We need the side wall of a chain guard on a tracked vehicle, 80 a year. Two flat sheets close it, front and back, and will be cut to the outline you choose.

Datum is the large chain wheel's centre. The chain's outside runs at 68.2 mm radius there. The small wheel's centre is 131 mm forward and 234 mm up, with the chain's outside at 37.9 mm radius. As the chain wears, that wheel moves up to 24 mm further forward, and the guard must still clear it.

Measured from the back sheet, the shaft ends reach out 33.6 mm. The guard sets the vehicle's width, so keep it shallow. It carries no load but takes knocks from stems and stones, in mud and rain.

The smallest shape that clears the chain follows it, so the wall is one closed band. It has a 73 mm outer radius round the large wheel and 46 mm round the small one, drawn at both ends of its 24 mm travel. Inside the 1.52 mm wall that leaves 3.3 mm at the large wheel and 6.6 mm at the small one.

The depth is 35 mm, 1.4 mm more than the shaft ends need.

A pressed cover would need a tool that 80 a year can't repay. I cut a straight strip of DC01 by laser and roll its round ends. Smooth curves also give stems nothing to catch on.

The strip's ends meet in the middle of the front straight, with a 0.5 mm gap for the weld. On a flat stretch they line up easily, and the seam stays away from the rolled parts.

Water and mud that get in round the shafts settle at the bottom, where the chain runs 3.3 mm from the wall. Without a drain they would reach it as soon as they lay that deep, so the strip has a slot 4 mm wide and 30 mm long, straight below the large wheel's centre. That is too narrow for a finger to reach the chain. The slot lies in the middle of the depth, so that the same wall fits both sides of the vehicle; a notch in the back edge would come to the front on one of them.

The model, in build123d:

```python
"""Chain cover rim. A rolled strip; its ends meet in the middle of the front straight.

The vehicle's y and z are drawn as x and y: the large wheel's centre is at (523, 161), forward is -x and up is +y. z = 0 is the middle of the depth."""

import math
from build123d import *

T_SKIN = 1.52
T_PLATE = 4.76
T_BASE = 7.94
Z_FOOT = 320
Z_DECK = Z_FOOT - T_PLATE
SPROCKET_Y = 523
SPROCKET_Z = 161
CHAIN_PITCH = 15.875
CHAIN_LINKS = 52
BIG_TEETH = 24
SMALL_TEETH = 12
FREE_LINKS = CHAIN_LINKS - (BIG_TEETH + SMALL_TEETH) / 2
CHAIN_CENTRES = CHAIN_PITCH / 4 * (FREE_LINKS + math.sqrt(FREE_LINKS**2 - 2 * ((BIG_TEETH - SMALL_TEETH) / math.pi) ** 2))
COVER_R = (73, 46)
COVER_DEPTH = 35
COVER_DRAIN = (30, 4)  # length and width; too narrow for a finger
GEAR_HALF = 72
GEAR_Z = Z_DECK + T_BASE + GEAR_HALF
CHAIN_LEAN = math.acos((GEAR_Z - SPROCKET_Z) / CHAIN_CENTRES)
GEAR_Y = SPROCKET_Y - CHAIN_CENTRES * math.sin(CHAIN_LEAN)
CHAIN_TAKE_UP = 24


def wrap(wheels):
    """For a band laid anticlockwise round wheels (y, z, radius): the angles at which it meets and leaves each."""
    leaves = [math.atan2(b[1] - a[1], b[0] - a[0]) - math.acos((a[2] - b[2]) / math.dist(a[:2], b[:2])) for a, b in zip(wheels, wheels[1:] + wheels[:1])]
    return [(meets, meets + (left - meets) % math.tau) for meets, left in zip(leaves[-1:] + leaves[:-1], leaves)]


def on_wheel(wheel, angle, off=0):
    return Vector(wheel[0] + (wheel[2] + off) * math.cos(angle), wheel[1] + (wheel[2] + off) * math.sin(angle))


def runs(wheels, off=0):
    """Each wheel with the angle where the band meets it, the length of its arc and that of the straight after it."""
    return [(a, start, (a[2] + off) * (end - start), (on_wheel(b, end) - on_wheel(a, end)).length) for a, b, (start, end) in zip(wheels, wheels[1:] + wheels[:1], wrap(wheels))]


def on_band(wheels, distance, off=0):
    """The point of the wheels' outline, and the angle of its normal, so far along a line that lies off from it."""
    distance %= sum(arc + straight for _, _, arc, straight in runs(wheels, off))
    for wheel, start, arc, straight in runs(wheels, off):
        if distance <= arc + straight:
            angle = start + min(distance, arc) / (wheel[2] + off)
            return on_wheel(wheel, angle) + Vector(-math.sin(angle), math.cos(angle)) * max(distance - arc, 0), angle
        distance -= arc + straight


def outline(wheels, off=0):
    """The face that a band encloses."""
    with BuildSketch() as face:
        with BuildLine():
            for a, b, (start, end) in zip(wheels, wheels[1:] + wheels[:1], wrap(wheels)):
                ThreePointArc(*(on_wheel(a, angle, off) for angle in (start, (start + end) / 2, end)))
                Line(on_wheel(a, end, off), on_wheel(b, end, off))
        make_face()
    return face.sketch


COVER_WHEELS = [(SPROCKET_Y, SPROCKET_Z, COVER_R[0]), *((y, GEAR_Z, COVER_R[1]) for y in (GEAR_Y, GEAR_Y - CHAIN_TAKE_UP))]

seam, normal = on_band(COVER_WHEELS, -runs(COVER_WHEELS)[-1][3] / 2)
with BuildPart() as rim:
    with BuildSketch():
        add(outline(COVER_WHEELS))
        add(outline(COVER_WHEELS, -T_SKIN), mode=Mode.SUBTRACT)
        with Locations(seam):
            Rectangle(10, 0.5, rotation=math.degrees(normal), mode=Mode.SUBTRACT)
    extrude(amount=COVER_DEPTH / 2, both=True)
    with BuildSketch(Plane.XZ.offset(-SPROCKET_Z)), Locations((SPROCKET_Y, 0)):
        SlotOverall(*COVER_DRAIN)  # at the lowest point, and in mid-depth, so that the rim fits both sides of the vehicle
    extrude(amount=2 * COVER_R[0], mode=Mode.SUBTRACT)

result = rim.part
```
